A drone's power distribution board sits over a round opening, 136 mm across, in the aluminium floor plate of its body. Something must close that opening against spray and dirt, and keep the board's underside, at up to 58.8 V, from touching the plate. The board is 180 mm across and lies 8 mm above the plate on six hexagonal standoffs, 5.5 mm across flats, which stand on the plate on a 156 mm circle about the opening's centre. A cable grommet's flange comes within 92.8 mm of that centre. The part carries no load, and 100 are needed a year.

Closing the hole and insulating the board are both jobs for one flat disc of flame-retardant polycarbonate, routed from 1 mm sheet; a laser would char its edges and give off harmful fumes. I make it 180 mm across, as wide as the board, so no part of the board faces bare plate except at the standoffs. That leaves 2.8 mm to the grommet's flange and a 22 mm band round the opening for adhesive film, so it needs no screws of its own.

The standoffs must stand on metal, not on plastic that creeps under their screws. Six 8 mm holes let them through: their corners measure 6.4 mm, which leaves 0.8 mm all round. Between each hole and the opening 6 mm of band remains, and 8 mm to the rim. At 1 mm thick, the disc leaves 7 mm of air under the board for solder joints.

The model, in build123d:

```python
"""Board shield."""

import math
from build123d import *

def turned(x, y, degrees):
    c, s = math.cos(math.radians(degrees)), math.sin(math.radians(degrees))
    return x * c - y * s, x * s + y * c


def bolt_circle(d, count=4, start=45):
    return [turned(d / 2, 0, start + 360 * k / count) for k in range(count)]


PDB_D = 180
PDB_SCREWS = bolt_circle(156, 6, 30)
SHIELD_T, SHIELD_HOLE = 1, 8  # it shuts the lower plate's opening under the board

with BuildPart() as shield:
    with BuildSketch():
        Circle(PDB_D / 2)
        with Locations(*PDB_SCREWS):
            Circle(SHIELD_HOLE / 2, mode=Mode.SUBTRACT)
    extrude(amount=SHIELD_T)

result = shield.part
```
